The lens makes our gimbal camera nose-heavy, by about 970 g·mm about the tilt axis. The tilt motor is a weak direct drive, so we need a counterweight at the back, inside the camera. 5,000 a year.

All distances are behind the tilt axis. The rear shell is a ball of 32.5 mm radius inside, centred on that axis. On its inside, in the middle, it has a round seat at 30 mm with a 16 mm socket in it, 1.5 mm deep at its edge. The processor's heat sink ends at 23.5 mm. Four screw posts, up to 7.7 mm thick, stand at 17 mm to each side and 14 mm above and below the middle. The part must not shake loose at 3 g, and it shares the space with warm electronics.

There are only 6.5 mm between seat and heat sink, so the mass has to come from density and width. At nearly 27 mm behind the axis, 970 g·mm takes 36 g. In steel that is 4.6 cm³, which just fits; aluminium would need nearly three times the room.

The weight is a disc 33 mm across and 6 mm thick, which leaves 0.5 mm to the heat sink and more than 1 mm to the posts. A disc with square edges would hit the ball's inside, so the rear is turned to a cone, from 22 mm across at the seat to the full width 2.6 mm further in. That keeps about 0.5 mm from the shell.

A spigot, 15.8 mm across and 0.8 mm long, centres it in the socket, where it is bonded. Every face is round about one axis, so it is turned from free-cutting bar and faced in a second chucking. Zinc plating keeps it from rusting.

The model, in CadQuery:

```python
"""Tilt weight. z = 0 lies on the shell's seat, 30 mm behind the tilt axis; z runs forward, toward that axis."""

import cadquery as cq

WEIGHT_SPIGOT = (15.8, 0.8)
TILT_WEIGHT = [(11, 0), (16.5, 2.6), (16.5, 6)]  # it balances the lens

d, depth = WEIGHT_SPIGOT
weight = (
    cq.Workplane("XZ")
    .polyline(
        [
            (0, -depth),
            (d / 2 - 0.3, -depth),
            (d / 2, 0.3 - depth),
            (d / 2, 0),
            *TILT_WEIGHT,
            (0, TILT_WEIGHT[-1][1]),
        ]
    )
    .close()
    .revolve(360, (0, 0), (0, 1))
)

result = weight
```
